Side arm of light-up glasses, on the wearer's ear; 100,000 a year. Distances run back from the hinge axis, heights up from the table.

- Hinge: a fork with a 5 mm gap from z = 36, and a 1.6 mm screw that clamps it.
- Open stop: the frame's hollow back, 123.8 mm radius about an upright axis 102.5 mm back and 65 mm inward.
- The tip hooks down behind the ear, about 132 mm back, to near table height.
- Glowing wire, 2.5 mm, runs along the top edge, round the tip and back along the lower edge.
- A splice, 4.2 mm across and 30 mm long, lies under the lower edge from about 38 mm back.
- From the splice a twin lead, two 1 mm cores, runs to the tip on the skin side. A tug on it must not reach the splice.
- Load: 5 N outward at the tip, without permanent set.
- Sweat; sections to 4.5 mm over short lengths.

A blade that bends round the head and carries a wire on each edge suits polycarbonate, moulded sideways so that both edges and the lead's channel lie in the line of draw. A side pin forms the hinge hole.

The blade is 3.2 mm thick. The lead sinks into a round channel 1.2 mm deep, which would leave only 2.0 mm. A flat across the hollow inner face thickens the blade to 4.3 mm at the channel's mouth. Counting only the 3.1 mm under the channel, 5 N x 66 mm / (5.9 x 3.1² / 6) = 35 MPa, against a yield near 60. The flat runs out about 95 mm back, where only 2.0 mm is left under the channel: 5 N x 41 mm / (5.6 x 2.0² / 6) = 55 MPa, close to yield but under it, and the walls beside the channel, not counted here, lower it.

Two 2.4 mm holes near the tip let the lead be laced out and back, so they take a tug. A 0.7 mm bead locates the wire for gluing and stops short of the splice.

The knuckle is 4.9 mm high, chamfered to enter the fork; its root, about 4.6 mm thick, is just over the limit. The gusset must end 5 mm behind the hinge axis, not 6 mm (2.5 x KNUCKLE_R, not 3), which brings the root to about 4.3 mm. The end is cut to the frame's curve, so it seats as the open stop.

The model, in CadQuery:

```python
"""Left temple. y runs back from the front of the frame, so the hinge axis stands at x = -65, y = 24.5; z runs up from the table."""

from math import ceil, copysign, radians, sin, sqrt, tan
import cadquery as cq

DRAFT = 1
UPWARD = (0, 0, 1)
FRONT_R = 127
FRONT_T = 3.2
FRONT_H = 56.5
EDGE_R = 0.5
TEMPLE_R, TEMPLE_T, TEMPLE_X, TEMPLE_Y, TEMPLE_DEPTH = 360, 3.2, 71.8, 52, 24
TEMPLE_TOP = 45
TEMPLE = [(18, TEMPLE_TOP, 0), (32, TEMPLE_TOP, 40), (107, 36.5, 100), (158.5, 8, 2), (152, 1.7, 2), (106, 31.5, 80), (69, 34, 20), (55, 31, 20), (18, 31, 0)]
HINGE_X = 65
HINGE_Y = 24.5
KNUCKLE_R = 2
KNUCKLE_Z = 36
KNUCKLE_H = 5
KNUCKLE_PLAY, KNUCKLE_LEAD = 0.1, 0.4  # the screw draws the fork shut over this play
HINGE_BORE = 1.8
STATION = 8
TEMPLE_BEAD_H = 0.7
TEMPLE_BEAD_T = 0.7
BEAD_Y = 45
CHANNEL_D = 3
CHANNEL_DEPTH = 1.2
CHANNEL = [(91, 30, 0), (98, 34.6, 8), (114, 29.3, 50), (158, 3.4, 0)]
SWELL, SWELL_Y = 1.1, 92  # a flat across the hollow inner face thickens the blade where the channel enters it, for a 5 N spread
LACE_Y, LACE_D = (140, 147), 2.4  # the lead is laced out and back through two holes, which take a pull off the splice
FRONT_AXIS = (0, FRONT_R)
TEMPLE_AXIS = (TEMPLE_X - TEMPLE_R, TEMPLE_Y)


def rounded(corners, close=False):
    """The edges of a line through (u, v, radius) corners."""
    points = [cq.Vector(u, v, 0) for u, v, _ in corners]
    bends = []
    for i, (p, (_, _, radius)) in enumerate(zip(points, corners)):
        if not radius:
            bends.append((p, None, p))
            continue
        back = (points[i - 1] - p).normalized()
        onward = (points[(i + 1) % len(points)] - p).normalized()
        half = back.getAngle(onward) / 2
        reach = radius / tan(half)
        middle = p + (back + onward).normalized() * (radius / sin(half) - radius)
        bends.append((p + back * reach, middle, p + onward * reach))
    edges = []
    for (start, middle, end), (following, _, _) in zip(bends, bends[1:] + bends[:1]):
        if middle is not None:
            edges.append(cq.Edge.makeThreePointArc(start, middle, end))
        edges.append(cq.Edge.makeLine(end, following))
    return edges if close else edges[:-1]


def grown(corners, by):
    """The corners of a clockwise outline, grown all round."""
    points = [cq.Vector(u, v, 0) for u, v, _ in corners]
    result = []
    for i, (p, (_, _, radius)) in enumerate(zip(points, corners)):
        before = (p - points[i - 1]).normalized()
        after = (points[(i + 1) % len(points)] - p).normalized()
        k = by / (1 + before.dot(after))
        turn = before.cross(after).z
        result.append((
            p.x - (before.y + after.y) * k,
            p.y + (before.x + after.x) * k,
            radius - copysign(1, turn) * by if radius else 0,
        ))
    return result


def drum(axis, radius):
    """An upright cylinder, taller than the glasses."""
    plane = cq.Plane(origin=(*axis, -FRONT_H), xDir=(0, 1, 0), normal=(0, 0, 1))
    return cq.Workplane(plane).circle(radius).extrude(3 * FRONT_H)


def drafted(corners, x, depth, angle, grow=0):
    """An outline at x, grown all round, pulled towards -x; a positive angle narrows it."""
    sections = []
    for pull in (0, depth):
        outline = rounded(grown(corners, grow - pull * tan(radians(angle))), close=True)
        place = cq.Location(cq.Plane.named("YZ", (x - pull, 0, 0)))
        sections.append(cq.Wire.assembleEdges(outline).moved(place))
    return cq.Workplane(obj=cq.Solid.makeLoft(sections, True))


def temple_prism(grow=0):
    return drafted(TEMPLE, TEMPLE_X + 1, TEMPLE_DEPTH, DRAFT, grow)


def blade(skin_side):
    """A temple, as it would lie on the right; skin_side is all that lies beyond its inner face."""
    bead = (
        block(TEMPLE_X, BEAD_Y, -1, 2 * TEMPLE_DEPTH, FRONT_R, FRONT_H)
        .intersect(temple_prism(TEMPLE_BEAD_H))
        .cut(drum(TEMPLE_AXIS, TEMPLE_R - TEMPLE_BEAD_T))
    )
    knuckle = (
        cq.Workplane("XY", origin=(HINGE_X, HINGE_Y, KNUCKLE_Z))
        .moveTo(0, -KNUCKLE_R)
        .lineTo(2 * KNUCKLE_R, -KNUCKLE_R)
        .lineTo(2 * KNUCKLE_R, 3 * KNUCKLE_R)
        .lineTo(0, KNUCKLE_R)  # neck and gusset
        .threePointArc((-KNUCKLE_R, 0), (0, -KNUCKLE_R))
        .close()
        .extrude(KNUCKLE_H - KNUCKLE_PLAY)
        .faces("|Z")
        .edges()
        .chamfer(KNUCKLE_LEAD)
    )
    bore = cq.Workplane("XY", origin=(HINGE_X, HINGE_Y, KNUCKLE_Z)).circle(HINGE_BORE / 2).extrude(KNUCKLE_H)
    return (
        temple_prism()
        .cut(skin_side)
        .edges("not |Z")
        .filter(lambda e: e.BoundingBox().xmax < TEMPLE_X and e.Center().y > HINGE_Y)
        .fillet(EDGE_R)
        .union(bead)
        .union(knuckle.cut(bore))
        .intersect(drum(TEMPLE_AXIS, TEMPLE_R))
        .intersect(drum(FRONT_AXIS, FRONT_R - FRONT_T))  # the end butts against the front
    )


def lace_holes():
    """(y, z) of the holes, on the channel's last straight."""
    (y0, z0, _), (y1, z1, _) = CHANNEL[-2:]
    return [(y, z0 + (z1 - z0) * (y - y0) / (y1 - y0)) for y in LACE_Y]


def lead_way():
    """The room for the lead, as it would lie in the right temple."""
    points, ways = zip(*channel_route(CHANNEL_DEPTH - CHANNEL_D / 2))
    path = cq.Edge.makeSpline(list(points), tangents=list(ways))
    start = cq.Plane(origin=points[0], xDir=ways[0].cross(cq.Vector(*UPWARD)), normal=ways[0])
    way = cq.Workplane(start).circle(CHANNEL_D / 2).sweep(cq.Wire.assembleEdges([path]))
    holes = cq.Workplane("YZ").pushPoints(lace_holes()).circle(LACE_D / 2).extrude(TEMPLE_X)
    return way.union(holes)


def on_temple(y, z, depth):
    return cq.Vector(TEMPLE_AXIS[0] + sqrt((TEMPLE_R - depth) ** 2 - (y - TEMPLE_Y) ** 2), y, z)


def trace(line, place):
    """A route of (point, direction) stations along a line, which place(point) carries onto the frame."""
    edges = [e for e in line if e.Length() > 0.5]
    spots = [(e, k / ceil(e.Length() / STATION)) for e in edges for k in range(ceil(e.Length() / STATION))] + [(edges[-1], 1)]
    route = []
    for edge, t in spots:
        point, way = edge.positionAt(t), edge.tangentAt(t).normalized()
        here, ahead = place(point), place(point + way * 0.01)
        route.append((here, (ahead - here).normalized()))
    return route


def channel_route(sunk):
    """Along the lead's channel, sunk below the inner face and its swell."""
    def place(p):
        swell = max(SWELL - (p.x - SWELL_Y) ** 2 / (2 * TEMPLE_R), 0)
        return on_temple(p.x, p.y, TEMPLE_T + swell - sunk)
    return trace(rounded(CHANNEL), place)


def block(x, y, z, width, length, height):
    """A block about x, from y and z on."""
    return cq.Workplane("XY", origin=(x, y, z)).box(width, length, height, centered=(True, False, False))


# in the lower bead, for the splice
gap = block(TEMPLE_X, BEAD_Y - 1, 0, 2 * TEMPLE_DEPTH, CHANNEL[1][0] - BEAD_Y, CHANNEL[1][1]).cut(temple_prism())

crown = on_temple(SWELL_Y, 0, TEMPLE_T + SWELL)
beyond = (
    cq.Workplane(cq.Plane(origin=crown, xDir=UPWARD, normal=crown - cq.Vector(*TEMPLE_AXIS, 0)))
    .rect(6 * FRONT_H, 6 * FRONT_H)
    .extrude(TEMPLE_DEPTH)
)
skin_side = drum(TEMPLE_AXIS, TEMPLE_R - TEMPLE_T).cut(beyond)

result = blade(skin_side).cut(gap).cut(lead_way()).mirror("YZ")
```
